- What it does: closes the open top of a satellite computer's case, and comes off to change cards.
- Case top: 248 x 300 mm outside, centred on the datum. Two side plates, 14 mm thick, run along the 300 mm edges; 8 mm end plates join them.
- The side plates have M4 threads at x = ±117, y = ±120 mm, 10 mm deep.
- The card tops stand 0.4 mm below the case's rim and must not be touched.
- Launch gives 5 g square to the lid. The cards are clamped elsewhere and don't load it.
- The case needn't be airtight; it works in vacuum.
- One is needed a year.

With only 0.4 mm over the cards, the lid has to be flat underneath and stiff enough not to slap them. A plain laser-cut sheet of 6061-T6 is stiff enough, with nothing to bend or mill, but it isn't sure to be flat: sheet as rolled may bow by some 4 mm in a metre, about 1 mm across this lid. So lay a straightedge on it and fit it with its hollow side to the cards; the holes match either way up, so mark its outer face, or it may go back wrong side down after a change of cards. Reject a lid whose underside still bulges by more than 0.2 mm: with the sag below, that leaves 0.1 mm over the cards.

It is 3 mm thick and weighs 248 x 300 x 3 x 2.7e-6 = 0.60 kg. At 5 g that is 30 N. Taken as a beam between the screw rows, 234 mm apart, it sags by about 0.1 mm, a quarter of the gap. The end plates help further.

The outline follows the case, with 2 mm corners. Four 4.5 mm holes match the threads; M4 x 12 screws leave 9 mm in the side plates. Four are few enough to undo quickly, and the lid carries nothing but itself.

CAD program (OpenSCAD, mm):

```openscad
// Computer lid.

$fn = 96;

clear_m4 = 4.5;
case_width = 248;
case_height = 300;
case_lid_t = 3;
case_lid_corner = 2;
case_posts = [for (x = [-117, 117], y = [-120, 120]) [x, y]];

// A flat rectangle standing on z = 0; drilled: [pattern, diameter] pairs.
module plate(width, height, thickness, corner = 0, drilled = []) {
    linear_extrude(thickness)
        difference() {
            offset(r = corner)
                square([width - 2 * corner, height - 2 * corner], center = true);
            for (holes = drilled, p = holes[0])
                translate(p)
                    circle(d = holes[1]);
        }
}

plate(case_width, case_height, case_lid_t, case_lid_corner, [[case_posts, clear_m4]]);
```
